One person pushes and pulls a parts washer of up to 113 kg over a smooth floor by a handle at its front, which takes 100 N; 3,000 are needed a year. It stands in two upright sleeves of 19 mm bore and 52 mm length, 180 mm apart and 204 mm in front of the tank's axis, with their tops 579 mm above the floor and an M6 lock screw in each. Above them a basin begins at 830 mm height and reaches 249 mm forward, its lid 255 mm; nothing may stand more than 450 mm in front of the axis, and a hook for an air gun will be attached to the right-hand side, 130 mm forward of the sleeves.

Straight up from the sleeves, a handle would end under the basin, where no hand can push. So the legs rise to 606 mm and then lean forward at 45 degrees. The grip lies 770 mm above the floor and 368 mm in front of the axis, with 104 mm of room between it and the lid's front edge.

It is one S235 tube with four bends, all of 40 mm radius, so the bender keeps one tool and nothing needs welding to form the grip. Between the upper bends 100 mm stays straight for the hand. The leaning legs are still straight where the gun hook goes.

The tube is 18 x 1.5 mm and slides into the 19 mm sleeves. A 100 N push acts 191 mm above the sleeves and is shared by two legs: 100 x 191 / 2 / 296 = 32 MPa, far below the 235 MPa at which this steel yields. Chrome protects it from wet hands.

The model, in build123d:

```python
"""Handle. The origin lies midway between the legs' lower ends, 527 mm above the floor and 204 mm in front of the tank's axis; z is up and -y forward."""

from build123d import *

SOCKET_L = 54
SOCKET_Z = 473
POST_X = 90
HANDLE_D, HANDLE_WALL, HANDLE_R, HANDLE_KNEE, HANDLE_REACH = 18, 1.5, 40, 606, 164
SLEEVE_Z = SOCKET_Z + SOCKET_L


def path_through(points, radius):
    with BuildLine() as path:
        FilletPolyline(*points, radius=radius)
    return path.wire()


def handle_path():
    leg = [(0, 0), (0, HANDLE_KNEE - SLEEVE_Z), (-HANDLE_REACH, HANDLE_KNEE - SLEEVE_Z + HANDLE_REACH)]
    return path_through([(-POST_X, *p) for p in leg] + [(POST_X, *p) for p in leg[::-1]], HANDLE_R)


path = handle_path()
d = HANDLE_D
wall = HANDLE_WALL

with BuildPart() as part:
    with BuildSketch(Plane(path @ 0, z_dir=path % 0)):
        Circle(d / 2)
        if wall:
            Circle(d / 2 - wall, mode=Mode.SUBTRACT)
    sweep(path=path)

result = part.part
```
